A cable winch for a tethered aircraft lives in a bought plastic box under a landing tray. The box needs a lid from which the winch hangs, so that both lift out together.

Positions from the box's centre, x lengthwise:
- The rim is 510 × 380 mm with 20 mm corners; inside it the box is about 350 wide. M4 screws hold the lid to it at x ±100, y ±183.5.
- M6 screws at x ±248.5, y ±120 pass through lid and rim into rails under the tray.
- Winch, about 5 kg: four M4 screws at x -168 and -76, y ±40.
- Cable guide on top: a 20 mm spigot at x 160, and M4 screws at y ±27 beside it. These pass through the lid into the bracket of the sheave below, which turns the cable up into the guide. The winch pulls the cable with up to 170 N.
- Only 15.9 mm is free above. Water drips from the tray. The box has drain holes in its floor, and the electrical units in it are sealed to IP65 or better.

20 a year.

With so little height above, the lid should be flat. I laser-cut it from 1.9 mm aluminium 5052 to the rim's own outline, 510 × 380 with 20 mm corners, so it closes the box right to the edge. A black powder coat protects it.

The rim supports all four edges. As a plate over a 350 mm width, it sags about 2 mm under the winch's 50 N if that acts at one point in the middle. The winch's foot spreads the load, so the real sag is smaller, and the cable's path moves along with it.

That is the weight alone. The cable's pull, up to 170 N, lifts the lid at the guide and draws sheave and winch together below it, so the lid bows up. I have no sum for this. On the first lid, pull the cable with 170 N: it must still run freely, and the lid must spring back afterwards. If not, 3 mm sheet is four times as stiff; it needs longer M4 screws at the rim.

The lid has no gasket. Dripping water gathers in the sag, and some can creep in at the screws and under the edge. It leaves by the drain holes, and the sealed units bear it.

All holes are plain clearance holes, 4.5 mm for M4 and 6.6 mm for M6. The guide's hole is 20.3 mm, so the spigot centres the guide, and its two screws clamp it and the sheave's bracket to the lid.

The model, in CadQuery:

```python
"""Box lid."""

import cadquery as cq

THIN = 1.9
CLEAR = {3: 3.4, 4: 4.5, 5: 5.5, 6: 6.6, 8: 9, 10: 11, 12: 13.5}
TRAY_X = -443.5
BOX = (480, 350, 165)
BOX_X = TRAY_X
BOX_RIM = 15
BOX_SCREW_Y = 120
BOX_LID_SCREWS = [(i * 100, j * (BOX[1] / 2 + BOX_RIM / 2 + 1)) for i in (-1, 1) for j in (-1, 1)]
BOX_SCREW_X = BOX[0] / 2 + BOX_RIM / 2 + 1
DRUM_X = BOX_X - 138
WINCH_SCREWS = [(x, y) for x in (-30, 62) for y in (-40, 40)]
GUIDE_X = BOX_X + 160
GUIDE_SPIGOT = (20, 1.5)
GUIDE_SCREWS = [(0, -27), (0, 27)]


def plate(size, t, corner, *holes):
    """A flat rectangle with rounded corners and sets of holes (diameter, places)."""
    part = (
        cq.Workplane("XY")
        .box(size[0], size[1], t, centered=(True, True, False))
        .edges("|Z")
        .fillet(corner)
    )
    for d, places in holes:
        part = part.faces(">Z").workplane(origin=(0, 0, t)).pushPoints(places).hole(d)
    return part


BOX_SCREWS = [(i * BOX_SCREW_X, j * BOX_SCREW_Y) for i in (1, -1) for j in (1, -1)]

screws = [(x0 - BOX_X + x, y) for x0, places in ((DRUM_X, WINCH_SCREWS), (GUIDE_X, GUIDE_SCREWS)) for x, y in places]

result = plate(
    (BOX[0] + 2 * BOX_RIM, BOX[1] + 2 * BOX_RIM),
    THIN,
    20,
    (CLEAR[6], BOX_SCREWS),
    (CLEAR[4], BOX_LID_SCREWS + screws),
    (GUIDE_SPIGOT[0] + 0.3, [(GUIDE_X - BOX_X, 0)]),
)
```
